The middle link of a demolition robot's arm is a box, and it lacks its underside. The slew drive twists it hard: allow 4 kN m. Rain and slurry get in through hand holes in the sides.

Measure from the elbow pivot, x along the link and z up. The two side plates are 112 mm apart inside. The top plate's underside is at z 44 and runs to x 1,090. At the rear, a 60 mm boss for a cylinder sits at x 235, z -27. Below, another cylinder's barrel can rise to z -54. The hand holes run from x 407 to 573.

When the next link folds, its edge comes up to the line from (972, -56) to (1,159, 42). Stay at least 5 mm off it.

250 of these are needed a year.

Twist is carried well only by a closed cell, and only if the cell's ends cannot lozenge. So this piece is more than a floor: I bend both its ends up to the top plate, where they are welded. One strip of 6 mm S355, laser-cut and bent, replaces a floor and two separate end plates.

The floor lies at z -40, clear of the barrel below. Over a cell of about 120 × 84 mm, 4 kN m gives a shear flow of 198 N/mm, or 33 MPa in 6 mm. The corners at the ends will see more, which is why the bends have a generous 14 mm inside radius.

The rear end stands square at x 325, between the boss and the hand holes. In front, a square end that far along would hit the folding link. There the floor stops at x 990 and rises at 45 degrees, which leaves about 7 mm. A 12 mm hole near each end drains the box whenever the link lies near level. Pointing straight down, it keeps about 0.7 litres in the front end, beyond the hole, and straight up about 0.3 litres in the rear; that runs out when the link comes level again.

The model, in build123d:

```python
"""Arm two belly. Both ends are bent up to the back. What comes in at the hand holes drains at either end."""

import math
from build123d import *

WIDE_GAP = 128
ARM2_W = WIDE_GAP
ARM2_TOP = 44
SIDE_T, WEB_T = 8, 6
WEB_BEND = 14
ARM2_BELLY_X = (325, 990)
ARM2_BELLY_Z = -40
ARM2_END_SLOPE, ARM2_DRAIN_D, ARM2_DRAIN_IN = 45, 12, 45  # the belly's front end clears arm 3 when it is folded


def sin(angle):
    return math.sin(math.radians(angle))


def cos(angle):
    return math.cos(math.radians(angle))


def tan(angle):
    return math.tan(math.radians(angle))


def rounded_edges(points, closed):
    """Lines through (x, y) or (x, y, corner radius)."""
    spots, ends, arcs = [Vector(*p[:2]) for p in points], [], []
    for k, point in enumerate(points):
        here = spots[k]
        if len(point) < 3 or not point[2]:
            ends.append((here, here))
            arcs.append(None)
            continue
        back, on = (spots[k - 1] - here).normalized(), (spots[(k + 1) % len(spots)] - here).normalized()
        half = math.degrees(math.acos(back.dot(on))) / 2
        ends.append((here + back * (point[2] / tan(half)), here + on * (point[2] / tan(half))))
        crest = here + (back + on).normalized() * (point[2] / sin(half) - point[2])
        arcs.append(Edge.make_three_point_arc(ends[-1][0], crest, ends[-1][1]))
    edges = []
    for k in range(len(points) - (not closed)):
        edges += [arcs[k], Edge.make_line(ends[k][1], ends[(k + 1) % len(points)][0])]
    return [edge for edge in edges if edge]


def facing_up(edges):
    face = Face(Wire(edges))
    return face if face.normal_at().Z > 0 else -face


def outline(*points):
    """A face inside the points (x, y) or (x, y, corner radius)."""
    return facing_up(rounded_edges(points, closed=True))


def shifted(points, distances):
    """A polyline with each of its lines moved to its left by its own distance."""
    spots = [Vector(*p[:2]) for p in points]
    lefts = [Vector(0, 0, 1).cross(b - a).normalized() for a, b in zip(spots, spots[1:])]
    moved = [spots[0] + lefts[0] * distances[0]]
    for spot, a, b, p, q in zip(spots[1:], lefts, lefts[1:], distances, distances[1:]):
        moved.append(spot + Vector(p * b.Y - q * a.Y, q * a.X - p * b.X) / a.cross(b).Z)
    return [(p.X, p.Y) for p in (*moved, spots[-1] + lefts[-1] * distances[-1])]


def folded(points, thickness, radius):
    """The section of a bent sheet: one face runs through the points, the metal lies to their left."""
    other = shifted(points, [thickness] * (len(points) - 1))
    turns = [(Vector(*b) - Vector(*a)).cross(Vector(*c) - Vector(*b)).Z > 0 for a, b, c in zip(points, points[1:], points[2:])]
    near = [points[0], *((*p, radius + thickness * left) for p, left in zip(points[1:], turns)), points[-1]]
    far = [other[0], *((*p, radius + thickness * (not left)) for p, left in zip(other[1:], turns)), other[-1]]
    return outline(*near, *reversed(far))


DOWN = (Align.CENTER, Align.CENTER, Align.MAX)


def drilled(places, diameter, depth):
    """Holes into the part that is being built, down the z axis of each place."""
    with Locations(*places):
        Cylinder(diameter / 2, depth, align=DOWN, mode=Mode.SUBTRACT)


(rear, front), rise = ARM2_BELLY_X, ARM2_TOP - WEB_T * cos(ARM2_END_SLOPE) - ARM2_BELLY_Z
line = [(rear, ARM2_TOP), (rear, ARM2_BELLY_Z), (front, ARM2_BELLY_Z), (front + rise / tan(ARM2_END_SLOPE), ARM2_BELLY_Z + rise)]
with BuildPart() as part:
    extrude(Plane.XZ * folded(line, WEB_T, WEB_BEND), ARM2_W / 2 - SIDE_T, both=True)
    drilled([(x, 0, ARM2_BELLY_Z + WEB_T) for x in (rear + ARM2_DRAIN_IN, front - ARM2_DRAIN_IN)], ARM2_DRAIN_D, WEB_T)

result = part.part
```
